This gear steers a robot's drive wheel by walking round a fixed slewing ring. Heights are from the output face of the reducer that drives it.

- Ring: 104 teeth, module 2, 20° pressure angle, teeth from 17 to 37 mm high; 134 mm between axes.
- Reducer shaft: 16 mm, with a shoulder at 5 mm, its end at 33.5 mm, a 5 mm key from 9 to 30.5 mm and an M5 thread in the end.
- A plate lies on the reducer from 0 to 12 mm, with a 34 mm hole round the shaft. The gear goes in from above.
- A fixed stop sweeps over at 40 mm.
- Torque 40 N m, at peak 64 N m, in both directions.
- 240 a year.

The 134 mm between axes and module 2 leave 134 - 104 = 30 teeth. They are 22 mm wide, 1 mm more than the ring's at each end, so small height errors cost no contact.

At peak the tooth force is 64 N m / 30 mm = 2.1 kN. Bending is about 2,130 / (20 × 2 × 0.36) = 148 MPa. These few teeth meet the ring far more often than each of its own, so the pinion is hobbed in 16MnCr5 and then case hardened to 58 to 62 HRC, 0.3 to 0.5 mm deep. At peak the pressure on the flanks is about 190 × 2.5 × √(2,130 / (20 × 60) × 134 / 104) = 720 MPa. Soft, this steel lasts only at about 400 MPa; hardened, at 1,300 MPa or more. Hardening warps the bore a little, so it is ground to size afterwards.

A 30 mm hub passes down through the plate's hole to the shaft's shoulder. On top, a recess of 24 × 4 mm sinks the retaining washer. Its floor lies 0.5 mm above the shaft's end, so the end screw clamps the gear and not the shaft. The gear ends at 38 mm, under the stop.

The model, in build123d:

```python
"""Pinion. Case hardened to 58 to 62 HRC, 0.3 to 0.5 mm deep; then the bore is ground to size."""

from math import acos, cos, degrees, pi, radians, sin, tan
from build123d import *

def polar(radius, angle, centre=(0, 0)):
    return (centre[0] + radius * cos(radians(angle)), centre[1] + radius * sin(radians(angle)))


SIDES = (-1, 1)
RIGHT = (1, 0, 0)
UP = (0, 0, 1)
LEAD_IN = 0.5
MODULE = 2
PINION_TEETH = 30
BACKLASH = 0.12
PINION_Z, PINION_BORE, PINION_HUB_D, PINION_RECESS = (5, 16, 38), 16, 30, (24, 4)  # above the reducer's face
SERVO_60 = dict(size=60, pilot=50, circle=70, screw=5, shaft=14, reach=30, key=5)  # the reducer's motor; only the key's width is used here, the same as on the reducer's shaft


def on_z(z, spots, way=1):
    """Places on a level face that looks up (1) or down (-1); spots are x, y."""
    return [Plane((x, y, z), RIGHT, (0, 0, way)).location for x, y in spots]


def block(x0, x1, y0, y1, z0, z1, mode=Mode.ADD):
    with Locations(((x0 + x1) / 2, (y0 + y1) / 2, (z0 + z1) / 2)):
        Box(abs(x1 - x0), abs(y1 - y0), abs(z1 - z0), mode=mode)


def disc(d, z0, z1, spots=((0, 0),), mode=Mode.ADD):
    with Locations(*on_z((z0 + z1) / 2, spots)):
        Cylinder(d / 2, abs(z1 - z0), mode=mode)


def lead_in(places, d, size=LEAD_IN):
    with Locations(*places):
        Cone(d / 2, d / 2 + size, size, align=(Align.CENTER, Align.CENTER, Align.MAX), mode=Mode.SUBTRACT)


def gear_outline(teeth, z):
    """Involute spur teeth of 20 degrees, the first on +x."""
    pitch = MODULE * teeth / 2
    base, root, tip = pitch * cos(radians(20)), pitch - 1.25 * MODULE, pitch + MODULE
    involute = lambda r: tan(acos(min(base / r, 1))) - acos(min(base / r, 1))
    half = lambda r: degrees((pi * MODULE - BACKLASH) / 4 / pitch + involute(pitch) - involute(r))
    start, edges = max(base, root), []
    for k in range(teeth):
        middle, after = 360 * k / teeth, 360 * (k + 1) / teeth
        flank = lambda side, radii: [polar(r, middle + side * half(r)) for r in radii]
        edges += [Edge.make_three_point_arc(*flank(-1, (start, pitch, tip))), Edge.make_line(*flank(-1, [tip]), *flank(1, [tip])),
                  Edge.make_three_point_arc(*flank(1, (tip, pitch, start))), Edge.make_line(*flank(1, [root]), polar(root, after - half(root)))]
        if start > root:
            edges += [Edge.make_line(*flank(side, (root, start))) for side in SIDES]
    return Pos(0, 0, z) * Face(Wire(edges))


def key_seat(d, key, z0, z1, mode=Mode.ADD):
    """A DIN 6885 key on +x, or the way for it."""
    spare = 0.2 * (mode == Mode.SUBTRACT)
    block(0, d / 2 + 0.4 * key + spare, -key / 2, key / 2, z0, z1, mode)


z0, z1, z2 = PINION_Z
with BuildPart() as pinion:
    extrude(gear_outline(PINION_TEETH, z1), z2 - z1, dir=UP)
    disc(PINION_HUB_D, z0, z1)
    disc(PINION_BORE, z0, z2, mode=Mode.SUBTRACT)
    lead_in(on_z(z0, [(0, 0)], -1), PINION_BORE)
    disc(PINION_RECESS[0], z2 - PINION_RECESS[1], z2, mode=Mode.SUBTRACT)
    key_seat(PINION_BORE, SERVO_60["key"], z0, z2, Mode.SUBTRACT)

result = pinion.part
```
